The last gear of a walking toy turns the crank shaft, but must let go when a child holds a leg.

Heights in mm, from the shaft's collar face that the gear rests on:

- Shaft: round journal, 4.7 across; collar 6.4 across, 0.7 thick, below 0. An 8 mm crank sleeve ends against the collar.
- Driving pinion: 10 teeth, module 0.5, 20°, shift +0.3, axis 11.42 away, heights -1.9 to 1.5. The ratio is 3.6.
- Clutch dog: 6.6 across, its face at 3.3, pressed down with 13 N. Two crossed ridges stand 0.6 out of it, 0.7 wide at the crest, with 35° flanks.
- A 15.7 mm gear on the pinion's axis passes over this one from height 1.5.
- The case's boss lies below -2.1.
- Pinion and dog are acetal; teeth and clutch are greased.
- 116 rpm; slip at up to 0.08 N m.
- 100,000 a year.

3.6 times 10 teeth is 36, module 0.5. The gear also has to be half of the clutch, and both jobs suit moulded acetal: greased, the teeth and the slipping ramps run with little friction.

Height is the tight part. The toothed rim, 2.2 mm wide, hangs mostly below the collar's face, so that it lies within the pinion's length and clear of the passing gear. A dish 13.2 mm across makes room for collar and crank sleeve, and leaves a 1 mm web that ends 0.5 mm under the passing gear.

That gear comes within 11.42 - 7.85 = 3.57 mm of the shaft's axis. The clutch hub therefore keeps to the dog's 6.6 mm, with 0.27 mm to spare. Its end face has two crossed grooves that match the dog's ridges.

The bore is 4.8 mm and runs through web and hub, 3.3 mm long; it turns on the journal only while the clutch slips. At 0.08 N m the teeth carry 0.08/0.009 = 9 N.

CAD program (CadQuery, mm):

```python
"""Output gear. The shaft's collar face, from which the brief counts heights, is at z = -5.5."""

import math
import cadquery as cq

DRAFT = 1
MODULE = 0.5
SHIFT = 0.3
BACKLASH = 0.14
OUTPUT_TEETH = 36
GEAR_WIDTH = 2.2
OUTPUT_LEVEL = -7
OUTPUT_WEB = (-5.5, -4.5)
CLUTCH_D = 6.6
CLUTCH_FACE = -2.2
CLUTCH_RAMP = 0.6
CLUTCH_CREST = 0.7
CLUTCH_FLANK = 35
SHAFT_JOURNAL_D = 4.7
GEAR_ROOM = 0.45


def sin(degrees):
    return math.sin(math.radians(degrees))


def cos(degrees):
    return math.cos(math.radians(degrees))


def tan(degrees):
    return math.tan(math.radians(degrees))


def gear(teeth, shift, z0, z1, backlash=0.0):
    """An involute gear, 20 degrees, with a tooth on the x axis."""
    pitch = MODULE * teeth / 2
    base, root, tip = pitch * cos(20), pitch - MODULE * (1.25 - shift), pitch + MODULE * min(1 + shift, 1.2)
    low = max(base, root)
    middle = (low + tip) / 2

    def involute(r):
        a = math.acos(min(base / r, 1))
        return math.tan(a) - a

    def half(r):
        thickness = MODULE * (math.pi / 2 + 2 * shift * tan(20)) - backlash
        return math.degrees(thickness / (2 * pitch) + involute(pitch) - involute(r))

    def at(r, angle):
        return r * cos(angle), r * sin(angle)

    section = cq.Workplane("XY", origin=(0, 0, z0)).moveTo(*at(low, -half(low)))
    for k in range(teeth):
        turn = 360 * k / teeth
        following = turn + 360 / teeth
        section = (
            section.threePointArc(at(middle, turn - half(middle)), at(tip, turn - half(tip)))
            .lineTo(*at(tip, turn + half(tip)))
            .threePointArc(at(middle, turn + half(middle)), at(low, turn + half(low)))
        )
        if low > root:
            section = section.lineTo(*at(root, turn + half(low) + 0.2)).lineTo(*at(root, following - half(low) - 0.2))
        section = section.lineTo(*at(low, following - half(low)))
    return section.close().extrude(z1 - z0)


OUTPUT_ROOM = MODULE * (OUTPUT_TEETH / 2 + 1 - SHIFT) + GEAR_ROOM


def bore(d, z0, z1):
    return cq.Workplane("XY", origin=(0, 0, z0)).circle(d / 2).extrude(z1 - z0)


def clutch_ramp(plane):
    """One of the dog's two crossed ridges, cut out of this gear as grooves. Against the spring's 13 N and the dog's friction on the shaft,
    which is hexagonal above the journal, their flanks lift the dog at 0.04 to 0.08 N m."""
    crest = CLUTCH_CREST / 2
    foot = crest + CLUTCH_RAMP / tan(CLUTCH_FLANK)
    ridge = [
        (-crest, CLUTCH_FACE - CLUTCH_RAMP),
        (crest, CLUTCH_FACE - CLUTCH_RAMP),
        (foot, CLUTCH_FACE),
        (-foot, CLUTCH_FACE),
    ]
    return cq.Workplane(plane).polyline(ridge).close().extrude(CLUTCH_D, both=True)


def output_hollow():
    """The dish that takes the shaft's collar and the end of the crank sleeve, and the journal's hole with its lead-in."""
    dish_r = OUTPUT_ROOM - 3.2
    hole_r = (SHAFT_JOURNAL_D + 0.1) / 2
    lead_in = 0.2
    bottom, floor = OUTPUT_LEVEL - 0.1, OUTPUT_WEB[0]
    profile = [
        (0, bottom),
        (dish_r + (floor - bottom) * tan(DRAFT), bottom),
        (dish_r, floor),
        (hole_r + lead_in, floor),
        (hole_r, floor + lead_in),
        (hole_r, CLUTCH_FACE),
        (0, CLUTCH_FACE),
    ]
    return cq.Workplane("XZ").polyline(profile).close().revolve(360, (0, 0), (0, 1))


result = (
    gear(OUTPUT_TEETH, -SHIFT, OUTPUT_LEVEL, OUTPUT_LEVEL + GEAR_WIDTH, BACKLASH)
    .union(bore(2 * OUTPUT_ROOM - 4.6, *OUTPUT_WEB))
    .union(bore(CLUTCH_D, OUTPUT_WEB[1], CLUTCH_FACE))
    .cut(clutch_ramp("XZ"))
    .cut(clutch_ramp("YZ"))
    .cut(output_hollow())
)
```
